Design the hull of a tracked trailer mover; everything else hangs on it. Measure x from the centre plane, y from mid-length, z from the ground.

- Two fixed 20 mm axles cross it at y = ±125, z = 69.
- Four 50 mm motors enter through its sides at y = ±37.5, z = 78, and slide 2 mm either way along y.
- Track frames 142 mm long bear on its sides at x = ±55.
- A battery, 84 wide, 48 high and 272 long, goes in endways above the motors; a circuit board 87 wide and 1.6 thick lies below the axles. Two M3 screws hold the board from below, through the floor at x = ±21, y = −124, with sealing washers under their heads.
- Caps close both ends.
- A steel foot, 92 wide, 72 long and 4 thick, stands on top at z = 159.5, 61 mm ahead of the middle. It brings 2,943 N down, 2,600 N fore or aft and 250 N m of pitching moment.

The belts run from x = 59.5 outward, up to z = 135. The inside must stay dry to IP65. We need 1,000 a year.

Most of these neighbours want a rail or ledge along the hull, so one extruded section of 6063-T6 does the work. It is sawn to 280 mm, milled from both sides and anodised.

On top, a channel 4.5 mm high takes the 4 mm foot; its lips overlap the foot by 7 mm a side and hold it down against the pitching moment. Hooks along each side take the track frames endways. Inside, ledges at z = 107 carry the battery 4 mm above the motors, and slots near the floor hold the board.

The side walls thicken to 13.7 mm between z = 65 and 96. The frames' M6 holes therefore end blind, 1.7 mm short of the dry room. Each motor has an elongated hole for its slide and a 64 mm recess for a sealing collar; each axle hole has a counterbore for an O-ring. The curved wings stay 9 mm above the belts.

The model, in FreeCAD:

```python
"""Body."""

import math
import FreeCAD as App
import Part
from FreeCAD import Vector

AXLE_Y, WHEEL_Z = 125, 67.5
THROW = 1.5  # of the eccentrics that tension the belts
AXLE_Z = WHEEL_Z + THROW
BODY_L, WALL_X, BODY_Z0, DECK_Z = 280, 55, 40, 159.5
CHANNEL_X, SLOT_X, SLOT_H, LIP_Z = 39, 46.5, 4.5, 170
WING_R, WING_APEX_X, WING_X, WING_Z0, WING_T = 68, 42, 91, 144.3, 3.5
GROOVES, GROOVE_FIRST, GROOVE_STEP = 6, 20, 4.4
PORTS = [(side * 50, z) for side in (1, -1) for z in (45, 154)]
PORT_DEPTH = 14
HOOK_Z = 112
LEDGE_Z = 107
FLOOR_Z = 44
BOARD_Z = 47
RIB_X = 41.3
FRAME_THREAD = 8.5
SEAL_DEPTH, SEAL_ROOM = 2.4, 3.3  # counterbores for O-rings of 2 mm cord
TAIL_HOLE, TAIL_HOLE_DEPTH, COLLAR_D, COLLAR_T = 57, 7, 64, 1.5  # room for the motors to slide in their rubber collars
MOTOR_Y = 37.5
MOTOR_Z = 78
SLIDE = 2
MOTOR_D = 50
FRAME_SCREWS, DOWEL_AT, DOWEL_DEPTH = [(0, 70), (0, 91)], (0, 80.5), 6
BOARD_W = 87
BOARD_Y = -105
BRIDGE_X = 21
BRIDGE_Y = -19
STANDOFFS = [(-BRIDGE_X, BRIDGE_Y), (BRIDGE_X, BRIDGE_Y)]
TOWER_Y = -61
FOOT_PIN_X = 43.5
FOOT_PIN_D = 4
FOOT_PIN_L = 14


def polar(radius, angle, centre=(0, 0)):
    return centre[0] + radius * math.cos(math.radians(angle)), centre[1] + radius * math.sin(math.radians(angle))


def both_sides(half):
    """A closed outline from its right half."""
    return [*half, *[(-x, y) for x, y in reversed(half) if x]]


def section_point(x, z):
    """A point of the section at the body's front end."""
    return Vector(x, -BODY_L / 2, z)


def lines(*points):
    return Part.makePolygon([section_point(*p) for p in points]).Edges


def arc(start, middle, end):
    return Part.Arc(section_point(*start), section_point(*middle), section_point(*end)).toShape()


def extruded(edges):
    """A section extruded over the body's length."""
    return Part.Face(Part.Wire(edges)).extrude(Vector(0, BODY_L, 0))


def long_edges(shape):
    """The edges that run along the body."""
    return [e for e in shape.Edges if abs(e.CenterOfMass.y) < 1]


def drilled(d, depth):
    """A blind hole down from z = 0 that ends in the drill's point."""
    hole = Part.makeCylinder(d / 2, depth, Vector(0, 0, -depth))
    return hole.fuse(Part.makeCone(0, d / 2, 0.3 * d, Vector(0, 0, -depth - 0.3 * d)))


def tapped(d, pitch, depth, run_out=3):
    """A blind thread down from z = 0, its core hole run_out pitches deeper."""
    core, end = (d - pitch) / 2, depth + run_out * pitch
    thread = Part.makeCylinder(d / 2, depth, Vector(0, 0, -depth))
    core_hole = Part.makeCylinder(core, end - depth, Vector(0, 0, -end))
    point = Part.makeCone(0, core, 0.6 * core, Vector(0, 0, -end - 0.6 * core))
    return thread.multiFuse([core_hole, point])


def counterbored(radius, bore_radius, bore_depth, depth):
    """A hole down from z = 0 with a wider mouth."""
    hole = Part.makeCylinder(radius, depth - bore_depth, Vector(0, 0, -depth))
    return hole.fuse(Part.makeCylinder(bore_radius, bore_depth, Vector(0, 0, -bore_depth)))


def sliding(d, depth):
    """The slot in which a round of that size goes with its motor."""
    r = d / 2
    a, b = Vector(-SLIDE, -r, -depth), Vector(SLIDE, -r, -depth)
    c, e = Vector(SLIDE, r, -depth), Vector(-SLIDE, r, -depth)
    wire = Part.Wire([
        Part.LineSegment(a, b).toShape(),
        Part.Arc(b, Vector(SLIDE + r, 0, -depth), c).toShape(),
        Part.LineSegment(c, e).toShape(),
        Part.Arc(e, Vector(-SLIDE - r, 0, -depth), a).toShape(),
    ])
    return Part.Face(wire).extrude(Vector(0, 0, depth))


def placed(shape, placement):
    return shape.transformed(placement.toMatrix())


def shift(x, y, z=0):
    return App.Placement(Vector(x, y, z), App.Rotation())


WING_CENTRE = (WING_APEX_X, LIP_Z - WING_R)


def on_wing(x, radius):
    return x, WING_CENTRE[1] + math.sqrt(radius**2 - (x - WING_APEX_X) ** 2)


def body_profile():
    """The extruded section: hollow hull, hooks for the track frames, deck channel and grooved wings."""
    under, web_x = WING_R - WING_T, SLOT_X + 4
    corner_r = WALL_X - web_x
    edges = lines((0, BODY_Z0), (49.5, BODY_Z0), (49.5, 27.5), (58.8, 27.5), (58.8, 37), (56.2, 37), (56.2, 30.5), (52.3, 30.5), (52.3, BODY_Z0),
                  (WALL_X, BODY_Z0 + 2.7), (WALL_X, HOOK_Z - 0.3), (48.5, HOOK_Z - 0.3), (48.5, HOOK_Z + 13.5), (51.9, HOOK_Z + 13.5), (51.9, HOOK_Z + 4.3),
                  (WALL_X, HOOK_Z + 4.3), (WALL_X, DECK_Z - corner_r))
    edges.append(arc((WALL_X, DECK_Z - corner_r), polar(corner_r, 45, (web_x, DECK_Z - corner_r)), (web_x, DECK_Z)))
    edges += lines((web_x, DECK_Z), on_wing(web_x, under))
    edges.append(arc(on_wing(web_x, under), on_wing(70, under), on_wing(WING_X - WING_T, under)))
    edges += lines(on_wing(WING_X - WING_T, under), (WING_X - WING_T, WING_Z0), (WING_X, WING_Z0), on_wing(WING_X, WING_R))
    edges.append(arc(on_wing(WING_X, WING_R), on_wing(65, WING_R), on_wing(CHANNEL_X, WING_R)))
    edges += lines(on_wing(CHANNEL_X, WING_R), (CHANNEL_X, DECK_Z + SLOT_H), (SLOT_X, DECK_Z + SLOT_H), (SLOT_X, DECK_Z), (0, DECK_Z), (0, BODY_Z0))
    half = extruded(edges)

    rounded = [e for e in long_edges(half)
               if (e.CenterOfMass.x > WING_X - WING_T - 0.1 or abs(e.CenterOfMass.x - CHANNEL_X) < 0.01) and e.CenterOfMass.z > HOOK_Z]
    half = half.makeFillet(1, rounded)
    for k in range(GROOVES):
        x, z = polar(WING_R + 0.2, 90 - GROOVE_FIRST - k * GROOVE_STEP, WING_CENTRE)
        half = half.cut(Part.makeCylinder(0.8, BODY_L, section_point(x, z), Vector(0, 1, 0)))
    hull = half.fuse(half.mirror(Vector(0, 0, 0), Vector(1, 0, 0))).removeSplitter()

    slot = BOARD_W / 2 + 0.3
    board_slot = [(RIB_X, FLOOR_Z), (RIB_X, BOARD_Z), (slot, BOARD_Z), (slot, BOARD_Z + 2.4), (RIB_X, BOARD_Z + 2.4), (RIB_X, 51.5), (45.5, 51.5), (48, 54)]
    low, high = FRAME_SCREWS[0][1] - 5, FRAME_SCREWS[1][1] + 5
    pad = [(48, low), (RIB_X, low), (RIB_X, high), (48, high)]  # it keeps the holes of the frame's screws and dowel blind
    ledge = [(48, LEDGE_Z - 2.8), (36, LEDGE_Z - 2.8), (36, LEDGE_Z), (45.5, LEDGE_Z), (45.5, 136), (48.2, 136), (48.2, HOOK_Z + 16.5), (51.5, HOOK_Z + 16.5)]
    inside = both_sides([*board_slot, *pad, *ledge, (51.5, 147), (42.6, 147), (42.6, DECK_Z - 6.2), (40.4, DECK_Z - 4)])
    hollow = extruded(lines(*inside, inside[0]))
    return hull.cut(hollow.makeFillet(0.6, long_edges(hollow)))


holes = []
for turn in (0, 180):
    turned = App.Placement(Vector(0, 0, 0), App.Rotation(Vector(0, 0, 1), turn))
    # the wall's frame: x along the body, y up, z outwards
    side = turned * App.Placement(Vector(WALL_X, 0, 0), App.Rotation(Vector(1, 1, 1), 120))
    for y in (-MOTOR_Y, MOTOR_Y):  # motor tails
        at = side * shift(y, MOTOR_Z)
        holes.append(placed(counterbored(TAIL_HOLE / 2, COLLAR_D / 2, COLLAR_T - 0.2, TAIL_HOLE_DEPTH), at))
        holes.append(placed(sliding(MOTOR_D + 1, 15), at))
    for y in (-AXLE_Y, AXLE_Y):
        holes.append(placed(counterbored(10, (20 + SEAL_ROOM) / 2, SEAL_DEPTH, 15), side * shift(y, AXLE_Z)))
    for y, z in FRAME_SCREWS:  # M6
        holes.append(placed(tapped(6, 1, FRAME_THREAD, 2), side * shift(y, z)))
    holes.append(placed(drilled(5, DOWEL_DEPTH + 2), side * shift(*DOWEL_AT)))  # 5 H7
    for x, z in PORTS:
        port = App.Placement(Vector(x, -BODY_L / 2, z), App.Rotation(Vector(1, 0, 0), 90))
        holes.append(placed(tapped(4, 0.7, PORT_DEPTH), turned * port))
for x in (FOOT_PIN_X, -FOOT_PIN_X):
    holes.append(placed(drilled(FOOT_PIN_D, FOOT_PIN_L + 1.3), shift(x, TOWER_Y, LIP_Z + 1)))
for x, y in STANDOFFS:  # the board's screws
    holes.append(Part.makeCylinder(1.7, FLOOR_Z - BODY_Z0, Vector(x, BOARD_Y + y, BODY_Z0)))

body = body_profile()
for hole in holes:
    body = body.cut(hole)

result = body.removeSplitter()
Part.show(result)
```
